Last gear of a drill's gearbox: it turns the spindle at 279 or 507 rpm and must give a 45:13 reduction.

The pinion has 13 teeth, module 1, 20°, profile shift +0.3, and stands 29 mm from the spindle's axis. Counting up from the top face of the spindle's ball bearing, its teeth run from 0.7 to 18 mm. The spindle is 20 mm across there, with a 6 mm wide key whose top is 12.5 mm from the axis. A circlip closes the space at 18 mm.

The bearing below is 20 x 42; only its inner ring turns with the gear. The casing leaves a round room of 48 mm. The worst torque is 34 N·m, in grease, with shocks when a cutter snatches. 3,000 wanted per year.

Ratio and centre distance leave one answer for the teeth: 45 of module 1, since (13 + 45) / 2 = 29 mm. The pinion's +0.3 shift is balanced by -0.3 here, which keeps that distance. The tips are then 46.4 mm across, 0.8 mm inside the casing's room.

At 34 N·m the teeth carry 34,000 / 22.5 = 1.5 kN, about 90 N per millimetre of face. With shocks on top, I choose 16MnCr5, hobbed and case-hardened.

The gear fills the 18 mm between bearing and circlip. Its lowest millimetre is a 25 mm boss that rests on the bearing's inner ring, so the teeth stay 1 mm clear of the fixed outer ring. That leaves 17 mm of face.

The bore is 20.02 mm, with a chamfer at the bottom to start it on the spindle. The keyway is 6.16 mm wide and clears the key's top by 0.3 mm. Nearly 8 mm of metal remains between its corners and the tooth roots. In a 27 mm boss, though, only 0.3 mm would remain outside those corners, and almost nothing at its chamfered foot: a hard, brittle skin that can chip off into the gears. So the boss is 25 mm across, and the keyway, 12.8 mm high from the axis, opens through its side. The boss still rests on the inner ring, over a width of about 1.6 mm.

CAD program (CadQuery, mm):

```python
"""Spindle gear."""

from math import acos, cos, degrees, pi, radians, sin, tan
import cadquery as cq

LEAD_IN = 0.5
KEY_PLAY = 0.16
LAST_STAGE = ((1, 13, 0.3), (1, 45, -0.3))
BACKLASH = 0.06
SPINDLE_GEAR_H = 18
TOPPING = 0.4
SPINDLE_KEY = (6, 16, 213)


def polar(r, angle):
    return r * cos(radians(angle)), r * sin(radians(angle))


def tip_d(module, teeth, shift):
    return module * (teeth + 2 + 2 * shift - 2 * TOPPING * max(shift, 0))


def tooth_gaps(gear, z0, z1):
    """The gaps of a 20 degree involute gear; a tooth lies on +x."""
    module, teeth, shift = gear
    base, root, tip = module * teeth / 2 * cos(radians(20)), module * (teeth / 2 + shift - 1.25), tip_d(*gear) / 2 + 0.1
    involute = lambda a: tan(a) - a
    half = (pi / 2 + 2 * shift * tan(radians(20)) - BACKLASH / module) / teeth + involute(radians(20))
    flank = lambda r, side=1: polar(r, side * degrees(pi / teeth - half + involute(acos(min(base / r, 1)))))
    start = max(base, root + 0.2)
    middle = 0.6 * start + 0.4 * tip
    gap = (
        cq.Workplane("XY")
        .moveTo(*flank(root, -1))
        .lineTo(*flank(root))
        .lineTo(*flank(start))
        .threePointArc(flank(middle), flank(tip))
        .lineTo(tip + 0.2, 0)
        .lineTo(*flank(tip, -1))
        .threePointArc(flank(middle, -1), flank(start, -1))
        .close()
        .extrude(z1 - z0)
        .val()
    )
    return (
        cq.Workplane("XY", origin=(0, 0, z0))
        .polarArray(0, 180 / teeth, 360, teeth)
        .eachpoint(lambda loc: gap.moved(loc), True)
    )


def keyway_top(d, key):
    return d / 2 + key[0] / 2 - 0.2


def wheel(hub, gear, face, bore, key):
    """A gear on a hub of (diameter, height), with a keyed bore."""
    d, h = hub
    z0, z1 = face
    body = (
        cq.Workplane("XY")
        .circle(d / 2)
        .extrude(h)
        .faces(">Z")
        .workplane()
        .circle(tip_d(*gear) / 2)
        .extrude(z1 - h)
        .faces("<Z or >Z")
        .edges()
        .chamfer(0.3)
    )
    body = body.faces("<Z").workplane().cskHole(bore, bore + 2 * LEAD_IN, 90)
    keyway = cq.Workplane("XY").box(keyway_top(bore, key), key[0] + KEY_PLAY, z1, centered=(False, True, False))
    return body.cut(tooth_gaps(gear, z0, z1)).cut(keyway)


# The boss is lower than the keyway's top, so that the keyway opens through its side
result = wheel((25, 1), LAST_STAGE[1], (1, SPINDLE_GEAR_H), 20.02, SPINDLE_KEY)
```
